We need the rigid end of a flexible vacuum connector, joining a thin stainless bellows to an ISO-F DN160 port. Measure depths from the sealing face towards the bellows.

- **Port:** four M10 bolts at 45°, 135°, 225° and 315° on a 200 mm circle, up to 4° out of register, tightened to 10 N m. Their heads sit behind this part and need spanner room.
- **Centring ring:** lip 152.7 to 153 mm in diameter, needing 4.5 mm of depth. An O-ring seals around it.
- **Bellows:** a straight cuff, 150.4 mm outside with a 0.2 mm wall, runs from 20.1 to 23.9 mm deep. Folds 176 mm across start there; the first crest moves up to 1 mm towards the port. A ring 1 mm thick presses the cuff outwards over its first 2.9 mm, with 0.08 mm of interference on the diameter; the ring's outside is held to ±0.015 mm. The cut end is sealed from the vacuum side.

Pull is 2,300 N, bake-out 150 °C, mass 1.9 kg at most. Make 400 a year.

The mass limit and the deep cuff pull apart, so this is a thin plate with a hub. The plate is 220 × 10 mm; 12 mm would bring the part to about 2.0 kg. The hub, 160 mm across and 13.5 mm long, reaches the cuff, stiffens the plate and leaves a spanner room in front of the folds. Its 3 mm end chamfer clears the first fold, which starts only 0.4 mm away.

Slots 11 mm wide, with end centres 10° apart, let the bolts sit 5° either way. The recess is 153.2 mm across, giving the centring ring 0.2 to 0.5 mm of play.

The cuff sits in a 150.4 mm seat, 3.4 mm long with a 0.5 mm lead-in radius. The seat's diameter is turned to ±0.015 mm, so that the largest seat and the smallest ring still leave 0.05 mm of interference. A 4 mm groove on its port side leaves an open face 1 mm wide, flush with the cuff's cut end, for the weld.

The material is 304, which welds well and needs no coating. A plasma-cut ring is turned on both sides, avoiding forging tools at 400 a year; the slots are milled.

The part in OpenSCAD (millimetres):

```openscad
// Slotted flange.

$fn = 96;

FLANGE_D = 220;
FLANGE_T = 10;
RIM_CHAMFER = 0.8;
BORE_CHAMFER = 0.5;
EDGE_BREAK = 0.3;
RECESS_D = 153.2;  // takes the lip of the ISO 1609 DN160 centring ring, 152.7 to 153
RECESS_DEPTH = 4.5;  // ISO 1609 depth, for that lip
BOLT_CIRCLE = 200;
BOLT_HOLE = 11;  // clears M10
BOLTS = 4;
FIRST_BOLT = 45;  // degrees
SLOT_SWEEP = 10;  // degrees between the centres of a slot's ends
BORE = 150;
FOLDS = 16;  // whole convolutions; the dies leave crests and roots flat for 4 mm
PITCH = 10;
PLY = 0.2;
TRIM = 3.1;  // the half fold that is formed beyond each cuff and turned away
LENGTH = 204;  // face to face
HUB_D = 160;  // reaches to the short cuff, and stiffens the flange against its bolts
HUB_L = 13.5;
HUB_FILLET = 1.5;
HUB_CHAMFER = 3;  // keeps the hub clear of the first fold
LIP_T = 1;  // width of the lip's weld face
LIP_R = 0.5;  // lead-in on the lip, where the ply leaves it
RELIEF_W = 4;  // groove in the bore that frees the lip's weld face
FLANGE_L = FLANGE_T + HUB_L;
SEAT_D = BORE + 2 * PLY;
RELIEF_D = SEAT_D + 2 * LIP_T;
FORMED_L = (FOLDS + 1) * PITCH;
WELD_DEPTH = (LENGTH - FORMED_L) / 2 + TRIM;
RING_FN = 360;  // facets of the large radii
eps = 0.01;

function arc(centre, r, from, to, steps = 16) =
    [for (i = [0 : steps])
        let (a = from + (to - from) * i / steps)
        centre + r * [cos(a), sin(a)]];

// The turned ring, with its sealing face on z = 0 and its hub below.
module flange_ring() {
    rotate_extrude($fn = RING_FN)
        difference() {
            polygon(concat(
                [
                    [RECESS_D / 2, -BORE_CHAMFER],
                    [RECESS_D / 2 + BORE_CHAMFER, 0],
                    [FLANGE_D / 2 - RIM_CHAMFER, 0],
                    [FLANGE_D / 2, -RIM_CHAMFER],
                    [FLANGE_D / 2, -FLANGE_T + RIM_CHAMFER],
                    [FLANGE_D / 2 - RIM_CHAMFER, -FLANGE_T]
                ],
                arc([HUB_D / 2 + HUB_FILLET, -FLANGE_T - HUB_FILLET], HUB_FILLET, 90, 180),
                [
                    [HUB_D / 2, -FLANGE_L + HUB_CHAMFER],
                    [HUB_D / 2 - HUB_CHAMFER, -FLANGE_L]
                ],
                arc([SEAT_D / 2 + LIP_R, -FLANGE_L + LIP_R], LIP_R, 270, 180),
                [
                    [SEAT_D / 2, -RECESS_DEPTH],
                    [RECESS_D / 2, -RECESS_DEPTH]
                ]
            ));
            translate([0, -WELD_DEPTH])
                square([RELIEF_D / 2, RELIEF_W]);
        }
}

// Half the cross-section of a slot, flared at both faces to break the edges.
module slot_side() {
    flare = BOLT_HOLE / 2 + EDGE_BREAK + eps;
    polygon([
        [0, eps],
        [0, -FLANGE_T - eps],
        [flare, -FLANGE_T - eps],
        [BOLT_HOLE / 2, -FLANGE_T + EDGE_BREAK],
        [BOLT_HOLE / 2, -EDGE_BREAK],
        [flare, eps]
    ]);
}

module slot() {
    rotate([0, 0, -SLOT_SWEEP / 2])
        rotate_extrude(angle = SLOT_SWEEP, $fn = RING_FN)
            translate([BOLT_CIRCLE / 2, 0]) {
                slot_side();
                mirror([1, 0]) slot_side();
            }
    for (a = [-SLOT_SWEEP / 2, SLOT_SWEEP / 2])
        rotate([0, 0, a])
            translate([BOLT_CIRCLE / 2, 0, 0])
                rotate_extrude() slot_side();
}

difference() {
    flange_ring();
    for (i = [0 : BOLTS - 1])
        rotate([0, 0, FIRST_BOLT + i * 360 / BOLTS])
            slot();
}
```
